Fingers must not reach a blower wheel when someone takes out the prefilter in front of it, yet 380 m³/h has to flow through this guard. It lies on the face of an inlet ring 320 mm across, whose rounded mouth is about 194 mm wide and narrows to 168 mm on a 13 mm radius, and shares the ring's four 4.2 mm screws on a 306 mm circle; measured back from the ring's face, the wheel turns 13.5 mm away and the motor's hub, 110 mm in diameter with a 12 mm edge radius, 4.5 mm away. The air is dry and prefiltered, at 18 to 26 °C, and 800 guards are needed a year.

Slot width and distance decide whether a finger is safe: behind a 6 mm slot, moving parts must be at least 10 mm away. The wheel is, but the hub stands only 4.5 mm behind the guard. So the middle is left solid to 112 mm, just over the hub's diameter, and from the front of the nearest slot to the hub's rounded edge it is still 10.6 mm.

Round that disc run five rings of 6 mm slots, out to 196 mm, where the inlet's mouth ends. Webs of 3 mm part the rings, and 16 spokes of 4 mm tie them together. The outermost ring lies over the mouth's rounding, at most 1 mm from its metal, so hardly any air gets through there. The other four have an open area of 2π x 290 x 6 - 16 x 4 x 4 x 6 = 9,400 mm², so the air passes at 0.106 / 0.0094 = about 11 m/s.

Two crossed bars, 30 mm wide, form four ears that reach the ring's screws; a full 320 mm disc would only add metal. I laser-cut it flat from 2.0 mm galvanised sheet and tumble it to take off the burrs. In dry air it needs no paint.

The part in FreeCAD (millimetres):

```python
"""Inlet guard."""

import math
import FreeCAD as App
import Part
from FreeCAD import Vector

PLATE = 2.0
CLEAR = {3: 3.4, 4: 4.5, 5: 5.5, 6: 6.6, 8: 9, 10: 12}  # clearance holes
Z = Vector(0, 0, 1)


def row(pitch, count, middle=0):
    return [middle + pitch * (k - (count - 1) / 2) for k in range(count)]


def circle(d, count, start=45):
    return [(d / 2 * math.cos(a), d / 2 * math.sin(a)) for a in (math.radians(start + 360 * k / count) for k in range(count))]


INLET_D = 320
INLET_SCREWS = circle(306, 4)
GUARD_D, GUARD_EAR, GUARD_EARS = 220, 30, (45, -45)
GUARD_SLOT, GUARD_RINGS, SPOKE_W, SPOKES = 6, row(9, 5, 77), 4, 16  # ISO 13857: all that turns lies 10 or more behind a slot


def ear(length, width, turn):
    x, r = (length - width) / 2, width / 2
    wire = Part.Wire([
        Part.LineSegment(Vector(-x, -r, 0), Vector(x, -r, 0)).toShape(),
        Part.Arc(Vector(x, -r, 0), Vector(x + r, 0, 0), Vector(x, r, 0)).toShape(),
        Part.LineSegment(Vector(x, r, 0), Vector(-x, r, 0)).toShape(),
        Part.Arc(Vector(-x, r, 0), Vector(-x - r, 0, 0), Vector(-x, -r, 0)).toShape(),
    ])
    return Part.Face(wire).extrude(Vector(0, 0, PLATE)).rotated(Vector(), Z, turn)


# the spokes start just inside the smallest ring of slots
spoke = Part.makeBox(GUARD_D / 4, SPOKE_W, PLATE, Vector(GUARD_D / 4, -SPOKE_W / 2, 0))
spokes = [spoke.rotated(Vector(), Z, 360 * k / SPOKES) for k in range(SPOKES)]
slots = []
for r in GUARD_RINGS:
    ring = Part.makeCylinder(r + GUARD_SLOT / 2, PLATE).cut(Part.makeCylinder(r - GUARD_SLOT / 2, PLATE))
    slots.append(ring.cut(spokes))

# the disc's seam is turned into an ear
guard = Part.makeCylinder(GUARD_D / 2, PLATE).rotated(Vector(), Z, GUARD_EARS[0])
guard = guard.multiFuse([ear(INLET_D, GUARD_EAR, turn) for turn in GUARD_EARS]).removeSplitter()
guard = guard.cut(slots)
guard = guard.cut([Part.makeCylinder(CLEAR[4] / 2, PLATE + 2, Vector(x, y, -1)) for x, y in INLET_SCREWS])

result = guard.removeSplitter()
Part.show(result)
```
